Skeleton of the turning head in a phone mount. Heights are from the device's underside, positions from the pan axis; the lens looks along -y.

- Sits on a motor hub: face at 49.6, pilot 13 mm across and 2.8 high, M2 threads at radius 10.5, at 90°, 200°, 340°.
- Carries a circuit board, underside 55.4, with 1.7 mm tapping screws at (±13.4, 11.5) and (±16.6, -8.6). Between x = ±13.3 the board ends at y = -6.
- Carries a camera, 11 mm square, back at y = -13, centre height 64, with 1.7 mm screws 7.6 above and below. Its 3 mm flex lead runs back at x = -4.3, height 59.8.
- The outer shell stands on it at height 52.6, radius 22.5 and beyond. The shell's two hangers bear at y = -13, x = ±6.1 to ±13, above 59.5, with 2 mm tapping screws at x = ±8.5, height 64.
- A fixed post at 90°, 20° wide, radius 18 to 19.9, top 45.3, must stop the head after 160° either way.
- Shell's inside radius: 24.2.
- 20 N, front or back, 144 mm above the hub. 40,000 a year, indoors.

The knock puts 20 × 144 = 2.9 N m into the hub's joint, and the camera must keep its place on the same piece. Glass-filled PA6 is stiff, takes tapping screws and moulds all the bosses at once.

A 3 mm disc, 24.1 mm in radius, sits on the hub and gives the shell its standing face at 52.6. Four bosses rise from it to the board.

The upright's front face lies at y = -13 for both camera and hangers, so one plane sets lens and shell. The plate is only about 1.4 mm thick near its top. Three ribs run back to y = -6.6: they stiffen it and give the four screws their depth. A window beside the middle rib lets the flex lead through.

One slide forms the upright's face, its pilot holes and the window; the rest draws vertically.

The stop lug hangs at -90° and is 20° wide, so with the post it leaves 160° each way. It reaches down to 41.7, past the post's top.

The model, in FreeCAD:

```python
"""Head frame."""

import math
import FreeCAD as App
import Part
from FreeCAD import Vector

DRAFT = 1
LENS_Z = 64
SMALL_PILOT = 1.35
LONG_PILOT, LONG_CLEAR = 1.6, 2.3
ROTOR_Z, ROTOR_T = 46.6, 3
ROTOR_PILOT_D = 13
ROTOR_SCREWS = [(10.5 * math.cos(math.radians(a)), 10.5 * math.sin(math.radians(a))) for a in (90, 200, 340)]
PAN_STOP = 160  # each way; the controller keeps to 150
STOP_R, STOP_Z, STOP_LAP, STOP_DRAFT = (18, 19.9), 43.5, 1.8, 1.5
FRAME_Z = ROTOR_Z + ROTOR_T
FRAME_TOP, FRAME_R = FRAME_Z + 3, 24.1
UPRIGHT_Y, UPRIGHT_BACK = -13, -6.6
CAMERA_W = 11
CAMERA_SCREWS = [(0, LENS_Z - 7.6), (0, LENS_Z + 7.6)]
HEAD_SCREWS = [(-8.5, LENS_Z), (8.5, LENS_Z)]  # for the outer shell's hangers
FLEX_WINDOW = (-4.3, 59.8)
VISION_Z = 55.4
SPREADER_SCREWS = [(-13.4, 11.5), (13.4, 11.5)]
VISION_SCREWS = [(-16.6, -8.6), (16.6, -8.6)]


def cos(degrees):
    return math.cos(math.radians(degrees))


def tan(degrees):
    return math.tan(math.radians(degrees))


UPWARD = App.Placement()
LOOKING = App.Placement(Vector(), App.Rotation(Vector(1, 0, 0), 90))  # x across, y up, z toward the front


def outline(points, z):
    """A closed outline."""
    return Part.makePolygon([Vector(x, y, z) for x, y in points + points[:1]])


def peg(at, d, root, tip, draft=DRAFT, on=UPWARD):
    """A round boss or a cored hole: d across at its tip, and wider toward its root."""
    wide = d / 2 + abs(tip - root) * tan(draft)
    cone = Part.makeCone(wide, d / 2, abs(tip - root), Vector(*at, root), Vector(0, 0, tip - root))
    return cone.transformed(on.toMatrix())


def rib(x0, x1, y0, y1, root, tip, draft=0.6, on=UPWARD):
    """A rectangular rib or pocket with the given sizes at its tip, and wider toward its root."""
    more = abs(tip - root) * tan(draft)
    ends = [outline([(x0 - m, y0 - m), (x1 + m, y0 - m), (x1 + m, y1 + m), (x0 - m, y1 + m)], z) for m, z in ((more, root), (0, tip))]
    return Part.makeLoft(ends, True, True).transformed(on.toMatrix())


def stop_block(angle, root, tip):
    """Post and lug of the pan stop: together they take up what the axis cannot turn through."""
    half = (180 - PAN_STOP) / 2
    ends = []
    for z in (root, tip):
        more = (abs(z - tip) - abs(STOP_Z - tip)) * tan(STOP_DRAFT)
        corners = [(r, s * (r * tan(half) + more / cos(half))) for r, s in ((STOP_R[0] - more, -1), (STOP_R[1] + more, -1), (STOP_R[1] + more, 1), (STOP_R[0] - more, 1))]
        ends.append(outline(corners, z))
    return Part.makeLoft(ends, True, True).rotated(Vector(), Vector(0, 0, 1), angle)


def flex_window():
    x, z = FLEX_WINDOW
    return rib(x - 1.7, x + 1.7, z - 3.6, z + 3.6, -UPRIGHT_Y, -UPRIGHT_Y - 2.2, 3, LOOKING)


def make_upright():
    """The upright that carries the camera and takes the shell's screws."""
    front, high, low = UPRIGHT_Y - 1, CAMERA_SCREWS[1][1] + 2.2, LENS_Z + 2.4
    upright = rib(-10.3, 10.3, front, UPRIGHT_Y + 1.4, FRAME_TOP, low)
    ribs = [
        rib(-CAMERA_W / 2 + 0.2, CAMERA_W / 2 - 0.2, front, UPRIGHT_Y + 1.3, FRAME_TOP, high),
        rib(-1.7, 1.7, front, UPRIGHT_BACK, FRAME_TOP, high),
    ]
    for x, _ in HEAD_SCREWS:
        ribs.append(rib(x - 2, x + 2, front, UPRIGHT_BACK, FRAME_TOP, low))
    for r in ribs:
        upright = upright.fuse(r).removeSplitter()
    upright = upright.cut(Part.makeBox(30, 5, 30, Vector(-15, UPRIGHT_Y - 5, FRAME_TOP - 3)))
    for places, pilot, depth in ((CAMERA_SCREWS, SMALL_PILOT, 4.5), (HEAD_SCREWS, LONG_PILOT, 5.5)):
        for at in places:
            upright = upright.cut(peg(at, pilot, -UPRIGHT_Y, -UPRIGHT_Y - depth, 0.5, LOOKING))
    return upright.cut(flex_window())


def make_head_frame():
    frame = Part.makeCone(FRAME_R, FRAME_R - 0.03, FRAME_TOP - 0.4 - FRAME_Z, Vector(0, 0, FRAME_Z))
    frame = frame.fuse(Part.makeCone(FRAME_R - 0.03, FRAME_R - 0.4, 0.4, Vector(0, 0, FRAME_TOP - 0.4))).removeSplitter()
    frame = frame.cut(Part.makeCone(ROTOR_PILOT_D / 2 + 0.05, ROTOR_PILOT_D / 2 + 0.08, FRAME_TOP - FRAME_Z, Vector(0, 0, FRAME_Z)))
    frame = frame.fuse(stop_block(-90, FRAME_Z, STOP_Z - STOP_LAP))
    for at in SPREADER_SCREWS + VISION_SCREWS:
        frame = frame.fuse(peg(at, 4, FRAME_TOP, VISION_Z))
        frame = frame.cut(peg(at, SMALL_PILOT, VISION_Z, VISION_Z - 4.7, 0.5))
    frame = frame.fuse(make_upright())
    for at in ROTOR_SCREWS:
        frame = frame.cut(peg(at, LONG_CLEAR, FRAME_TOP, FRAME_Z))
    return frame.removeSplitter()


result = make_head_frame()
Part.show(result)
```
